This is the frame and upper grip of locking C-clamp pliers. Datum: the moving jaw's pivot, x rearward, y up.

- Moving jaw: 6 mm thick, swings on a 6.5 mm rivet at (0, 0); 8.6 kN.
- Fixed jaw: 6 mm thick, enters from above, with a 6.5 mm rivet at (-19.3, 9.5). Its heel rests on the frame at y = 18.5, behind x = -4. It must not rock under 2 kN upward at x = -106.
- Both rivets have 5.5 mm tails, spun over.
- Toggle link: 6 mm thick, round end of 4.8 mm radius with a 10 mm cross pin. Its centre slides along y = 6.5 from x = 85 to 115 and must not drop out. It thrusts with 7.6 kN, rearward and 24° upward.
- M8 screw on y = 6.5, taking 7 kN. Its knob comes forward to x = 144.
- Spring: anchored inside at (61.8, 11.4); 35 N.
- Damp, gritty workshops; 100,000 a year at low cost.

One piece of sheet can hold the jaws, guide the link and carry the thread. I press it from 2.5 mm 16MnCr5, soft for forming and case-hardened afterwards. At the pivot the cheek round the rivet's tail sees 4.3 kN / (5.5 × 2.5 mm) = 313 MPa of bearing.

The cheeks stand 6.2 mm apart. That gives the moving jaw its play and the fixed jaw a 0.1 mm gap for copper braze. A slot in the round back, ending at x = -4, lets the fixed jaw in and leaves a seat for its heel.

Toward the rear the edges turn in to a 6.4 mm gap. The link passes through; its 10 mm pin cannot. The round roof takes the upward thrust.

The sheet then closes into a neck with 12 mm of M8 thread, 1.5 diameters, ending at x = 136.5, clear of the knob. Rolling it saves a separate turned nut. Its seam is brazed together with the jaw.

A 3 mm wide tab, lanced from the back and bent inward, anchors the spring.

The part in FreeCAD (millimetres):

```python
"""Fixed handle."""

from math import cos, hypot, radians, sin, tan

import FreeCAD as App
import Part
from FreeCAD import Vector

JAW_T = 6
LINK_T = 6
FRAME_T = 2.5
SIDE_PLAY, CHEEK_PLAY, HOLE_PLAY = 0.2, 0.1, 0.2  # the cheeks' play is also the fixed jaw's braze gap
PIVOT_D = 6.5
TAIL_D = 5.5
PIVOT_HOLE = PIVOT_D + HOLE_PLAY
TAIL_HOLE = TAIL_D + HOLE_PLAY / 2
JAW_PIVOT = (0, 0)
JAW_RIVET = (-19.3, 9.5)
THREAD_D = 8
AXIS_Y = 6.5
CHEEK, BARREL, LIPS_GAP, TAP_D = JAW_T / 2 + CHEEK_PLAY + FRAME_T, 8.2, LINK_T + 2 * SIDE_PLAY, 6.8
JAW_SLOT_END, LIPS_FROM, LIPS_SHUT, TAPER_FROM, NECK_FROM, TAPER_END, HANDLE_END = -4, 70, 78, 116, 124.5, 127, 136.5
NECK, NECK_EDGE, SEAM = TAP_D / 2 + FRAME_T, 1, 0.3  # the neck is the handle's own sheet, rolled to the tap's core size
FIXED_ROWS = [(-36, -28, 19.4, CHEEK), (JAW_SLOT_END, -28, 18.6, CHEEK), (9, -28, 18.3, CHEEK), (26, -25, 16.6, 7.7), (63, -11, 14.9, BARREL),
              (LIPS_FROM, -4.5, 14.7, BARREL), *[(x, AXIS_Y - BARREL, AXIS_Y + r, r) for x, r in ((LIPS_SHUT, BARREL), (TAPER_FROM, BARREL), (120.5, 7.4))],
              (TAPER_END, 1.2, 11.9, 5.3)]
CHEEK_EDGE = [(HANDLE_END, 21, 0), (-32.5, 21, 0), (-29, 2, 40), (-19.5, -19, 13), (28, -7.3, 120), (LIPS_FROM, -3.1, 0)]
FIXED_SIDE = CHEEK_EDGE + [(HANDLE_END, -3.1, 0)]
TAB_ROOT, TAB_L, TAB_W, TAB_R, TAB_ANGLE = (55, 13.8), 9.5, 3, 3, -45  # lanced spring anchor


def outline(corners):
    points = [Vector(x, y, 0) for x, y, radius in corners]
    bends = []
    for k, (x, y, radius) in enumerate(corners):
        point = points[k]
        if not radius:
            bends.append((point, point, point))
            continue
        back = (points[k - 1] - point).normalize()
        ahead = (points[(k + 1) % len(points)] - point).normalize()
        half = back.getAngle(ahead) / 2
        start = point + back * (radius / tan(half))
        middle = point + (back + ahead).normalize() * (radius / sin(half) - radius)
        end = point + ahead * (radius / tan(half))
        bends.append((start, middle, end))
    edges = []
    for corner, (start, middle, end), following in zip(corners, bends, bends[1:] + bends[:1]):
        if corner[2]:
            edges.append(Part.Arc(start, middle, end).toShape())
        edges.append(Part.LineSegment(end, following[0]).toShape())
    return Part.Face(Part.Wire(edges))


def blend(rows, x):
    """Bottom, top and half width at x, on curves that pass through the rows and never overshoot them."""
    rates = [[(v - u) / (b[0] - a[0]) for u, v in zip(a, b)] for a, b in zip(rows, rows[1:])]
    slopes = [rates[0], *([2 * p * q / (p + q) if p * q > 0 else 0 for p, q in zip(a, b)] for a, b in zip(rates, rates[1:])), rates[-1]]
    k = sum(r[0] <= x for r in rows[1:-1])
    h = rows[k + 1][0] - rows[k][0]
    t = (x - rows[k][0]) / h
    return [a + (b - a) * t * t * (3 - 2 * t) + h * t * (1 - t) * (p * (1 - t) - q * t) for a, b, p, q in zip(rows[k], rows[k + 1], slopes[k], slopes[k + 1])][1:]


def hull(rows, wall=0, sections=64):
    """A body along x, round above and below; with a wall, the room inside it."""
    wires = []
    for k in range(sections):
        x = rows[0][0] + (rows[-1][0] - rows[0][0]) * k / (sections - 1)
        walls = [wall * hypot(1, min(abs(b - a), 0.4)) for a, b in zip(blend(rows, x - 0.5), blend(rows, x + 0.5))]
        bottom, top, half = (v + way * w for v, w, way in zip(blend(rows, x), walls, (1, -1, -1)))
        middle = (bottom + top) / 2
        reach = max(top - bottom, 2 * half + 0.1) / 2
        low, high = middle - reach + half, middle + reach - half
        p1, p2 = Vector(x, low, half), Vector(x, high, half)
        p3, p4 = Vector(x, high, -half), Vector(x, low, -half)
        wires.append(Part.Wire([
            Part.LineSegment(p1, p2).toShape(),
            Part.Arc(p2, Vector(x, middle + reach, 0), p3).toShape(),
            Part.LineSegment(p3, p4).toShape(),
            Part.Arc(p4, Vector(x, middle - reach, 0), p1).toShape(),
        ]))
    return Part.makeLoft(wires, True, False, False, 8)


def channel(rows, side, wall):
    """A pressed channel: a hollow hull, trimmed to its side view."""
    trim = outline(side).translated(Vector(0, 0, -20)).extrude(Vector(0, 0, 40))
    return hull(rows).common(trim).cut(hull(rows, wall))


def rivet_holes(*places):
    """In a fork: the rivet's shank passes the near wall, and its shoulder bears on the far one."""
    shanks = [Part.makeCylinder(TAIL_HOLE / 2, 40, Vector(x, y, -20)) for x, y in places]
    shoulders = [Part.makeCylinder(PIVOT_HOLE / 2, 20, Vector(x, y, 0)) for x, y in places]
    return shanks[0].multiFuse(shanks[1:] + shoulders)


def slot(end, length, width):
    """Across the middle of a channel, forward from the point end."""
    return Part.makeBox(length, 20, width, Vector(end[0] - length, end[1] - 10, -width / 2))


def spring_tab():
    def bend(radius, angle):
        a = radians(angle)
        return Vector(TAB_ROOT[0] - radius * sin(a), TAB_ROOT[1] - TAB_R + radius * cos(a), -TAB_W / 2)

    outer, inner = TAB_R + FRAME_T / 2, TAB_R - FRAME_T / 2
    straight = TAB_L - TAB_R * radians(abs(TAB_ANGLE))
    along = Vector(cos(radians(TAB_ANGLE)), sin(radians(TAB_ANGLE)), 0) * straight
    outer_end, inner_end = bend(outer, TAB_ANGLE), bend(inner, TAB_ANGLE)
    profile = Part.Wire([
        Part.Arc(bend(outer, 0), bend(outer, TAB_ANGLE / 2), outer_end).toShape(),
        Part.LineSegment(outer_end, outer_end + along).toShape(),
        Part.LineSegment(outer_end + along, inner_end + along).toShape(),
        Part.LineSegment(inner_end + along, inner_end).toShape(),
        Part.Arc(inner_end, bend(inner, TAB_ANGLE / 2), bend(inner, 0)).toShape(),
        Part.LineSegment(bend(inner, 0), bend(outer, 0)).toShape(),
    ])
    return Part.Face(profile).extrude(Vector(0, 0, TAB_W))


def fixed_channel(rows, side):
    """The fixed handle's channel with its rivet holes, the slot for the jaw and the spring's tab."""
    return (
        channel(rows, side, FRAME_T)
        .cut(slot((JAW_SLOT_END, 15), 40, JAW_T + 1.5 * CHEEK_PLAY))
        .cut(rivet_holes(JAW_PIVOT, JAW_RIVET))
        .cut(slot((TAB_ROOT[0] + TAB_L, TAB_ROOT[1]), TAB_L, TAB_W))
        .fuse(spring_tab())
    )


def rod(start, radius):
    """A round bar on the handle's axis, from x = start to the handle's end."""
    return Part.makeCylinder(radius, HANDLE_END - start, Vector(start, AXIS_Y, 0), Vector(1, 0, 0))


neck = rod(NECK_FROM, NECK)
neck = neck.makeFillet(NECK_EDGE, [e for e in neck.Edges if e.BoundBox.XMin > HANDLE_END - 0.1])
# the brazed seam
seam_y = AXIS_Y - NECK
seam_profile = Part.makePolygon([
    Vector(TAPER_END, seam_y + SEAM, 0),
    Vector(TAPER_END, seam_y, SEAM),
    Vector(TAPER_END, seam_y - SEAM, 0),
    Vector(TAPER_END, seam_y, -SEAM),
    Vector(TAPER_END, seam_y + SEAM, 0),
])
seam = Part.Face(seam_profile).extrude(Vector(HANDLE_END - TAPER_END, 0, 0))
thread = rod(TAPER_FROM, THREAD_D / 2)

handle = (
    fixed_channel(FIXED_ROWS, FIXED_SIDE)
    .cut(slot((NECK_FROM, -5), 63, LIPS_GAP))  # the gap between the lips guides the link
    .fuse(neck)
    .cut(seam)
    .cut(thread)
    .removeSplitter()
)

result = handle
Part.show(result)
```
